- Closes the rear end of a robot's wrist housing, over a drive and its plugs.
- Datum: the housing's axis; z = 0 where the wrist's pitch axis crosses it; z grows to the rear.
- Housing: Ø76 outside, ends at z = 41. M2.5 threads in its side at z = 27, at 96° and 135° from x.
- On the -y side an Ø80 disc, centred on z = 0, holds the housing. It begins about 24 mm from the housing's axis.
- On the +y side a Ø15 conduit runs past towards the rear; its near side is 46 mm from the axis.
- No load but knocks and hands.
- Must come off with a hand tool to reach the plugs.
- Indoor use; one per arm, 300 arms a year.

The disc on one side reaches back to z = 40, so a full skirt with screws all round won't fit. The skirt is short, down to z = 34, and cut away round the disc with 0.4 mm of play. On the free side a tab runs down to z = 22 and takes both screws.

ABS with a 2 mm wall keeps the band at about 40.3 mm radius, well inside the conduit. It has 0.15 mm of play on the housing, and 0.6° of draft opens it towards the rim. A 47 mm square box with rounded corners rises from the deck to z = 65.

The mould parts along the skirt's edge. The steps between skirt and tab lean, so the mould's halves close on a slope and don't rub. The screw holes point sideways; they are drilled and countersunk in a jig, which saves slides.

The model, in CadQuery:

```python
"""Wrist cap."""

import math
import cadquery as cq

CLEARANCE = {2: 2.4, 2.5: 2.9, 3: 3.4, 4: 4.5, 5: 5.5, 6: 6.6}
WRIST_R = 38
TUBE_BACK = 41
MOUNT_R = 40
CAP_WALL, CAP_SKIRT_Z, CAP_TAB_Z, CAP_TAB, CAP_SCREW_Z, CAP_SCREWS = 2, 34, 22, (75, 185), 27, (96, 135)
BOX_W, BOX_R, BOX_TOP, BOX_ROOT_R = 47, 8, 65, CAP_WALL / 2


def polar(r, angle):
    return r * math.cos(math.radians(angle)), r * math.sin(math.radians(angle))


def slope(height, angle):
    return height * math.tan(math.radians(angle))


def revolved(corners):
    """Revolve a half section about z. A corner is (r, z)."""
    return cq.Workplane("XZ").polyline(corners).close().revolve(360, (0, 0, 0), (0, 1, 0))


CAP_BAND_R, CAP_DRAFT = WRIST_R + 0.15 + CAP_WALL, 0.6


def wrist_cap_body(wall=0):
    r, deck = CAP_BAND_R - wall, TUBE_BACK + CAP_WALL - wall
    band = revolved([(0, CAP_TAB_Z), (r + slope(TUBE_BACK - CAP_TAB_Z, CAP_DRAFT), CAP_TAB_Z), (r, deck), (0, deck)])
    band = band.edges(">Z").fillet(3 - wall)
    half = BOX_W / 2 - wall
    box = (
        cq.Workplane("XY", origin=(0, 0, deck))
        .placeSketch(cq.Sketch().rect(2 * half, 2 * half).vertices().fillet(BOX_R - wall))
        .extrude(BOX_TOP - wall - deck, taper=1)
    )
    root = cq.selectors.BoxSelector(
        (-half - 1, -half - 1, deck - 0.1), (half + 1, half + 1, deck + 0.1), boundingbox=True
    )
    return band.union(box).edges(root).fillet(BOX_ROOT_R + wall).edges(">Z").fillet(2.6 - wall)


def wrist_cap_relief():
    """The skirt is short but for the tab that takes the screws, and it clears the mount."""
    reach = 4 * CAP_BAND_R

    def short(lean, z):
        angles = (CAP_TAB[1] + lean, 270, 360, CAP_TAB[0] - lean)
        points = [(0, 0, z)] + [(*polar(reach, a), z) for a in angles]
        return cq.Wire.makePolygon([cq.Vector(*p) for p in points], close=True)

    skirt = cq.Solid.makeLoft([short(0, CAP_TAB_Z), short(8, CAP_SKIRT_Z)], True)
    mount = cq.Workplane("XZ").workplane(offset=BOX_W / 2 + 2).circle(MOUNT_R + 0.4).extrude(2 * WRIST_R)
    return cq.Workplane(obj=skirt).union(mount)


def cap_screw_cutter(d, depth, sink):
    """Through hole along z with a 90 degree countersink of diameter sink."""
    r = d / 2
    return revolved([(0, -0.1), (sink / 2 + 0.1, -0.1), (r, sink / 2 - r), (r, depth), (0, depth)])


cap = wrist_cap_body().cut(wrist_cap_body(CAP_WALL)).cut(wrist_cap_relief())

cutter = cap_screw_cutter(CLEARANCE[2.5], CAP_WALL + 0.2, sink=5.6).val()
screw_r = CAP_BAND_R + slope(TUBE_BACK - CAP_SCREW_Z, CAP_DRAFT)
for a in CAP_SCREWS:
    place = cq.Plane(origin=(*polar(screw_r, a), CAP_SCREW_Z), xDir=(0, 0, 1), normal=(*polar(-1, a), 0))
    cap = cap.cut(cq.Workplane(obj=cutter.moved(cq.Location(place))))

result = cap
```
